In a spring balancer, a long compression spring surrounds a steel rod, and would buckle and rub on it. Please design the guide between them. Three identical ones sit in a row on each of two rods, so 900 are needed a year.

The rod is ground, 25 mm in diameter. The spring is 50 mm inside. At the rod's end a piston pushes on the spring. Counting from the piston's face, the far end plate comes as near as 350 mm at full stroke, and the row must not reach it. The guides travel with the rod and must not wander along it, while the coils slide past them over about 200 mm, thousands of times a day. There is some grease, which may be old. They carry only the spring's sideways push.

Steel coils slide on this part all day, perhaps with poor grease, so I choose acetal: it runs nearly dry and doesn't score the wire, whose peened surface matters for its life.

The outside is 48 mm, which leaves the spring 1 mm all round. The bore is 24.8, 0.2 under the rod, so each sleeve grips where it is pushed and needs no collar or screw. Chamfers of 1 mm help it onto the rod and let coils pass the joints.

Each is 110 mm long. Three make 330, which stops 20 mm short of the end plate at full stroke and still guides nearly the whole compressed spring. At this length the bore can be turned half from each end, 55 mm deep. At 900 a year, turning from rod avoids a mould for a thick part that would sink as it cooled.

The model, in OpenSCAD:

```openscad
// Spring sleeve.

$fn = 96;

SLEEVE_D = 48;
SLEEVE_LENGTH = 110;
SLEEVE_TIGHT = 0.2;
SLEEVE_CHAMFER = 1;
ROD_D = 25;

// A tube with the same chamfer on all four of its edges.
module chamfered_tube(outer_d, inner_d, length, c) {
    ro = outer_d / 2;
    ri = inner_d / 2;
    rotate_extrude()
        polygon([
            [ri + c, 0],
            [ro - c, 0],
            [ro, c],
            [ro, length - c],
            [ro - c, length],
            [ri + c, length],
            [ri, length - c],
            [ri, c]
        ]);
}

module spring_sleeve() {
    chamfered_tube(SLEEVE_D, ROD_D - SLEEVE_TIGHT, SLEEVE_LENGTH, SLEEVE_CHAMFER);
}

spring_sleeve();
```
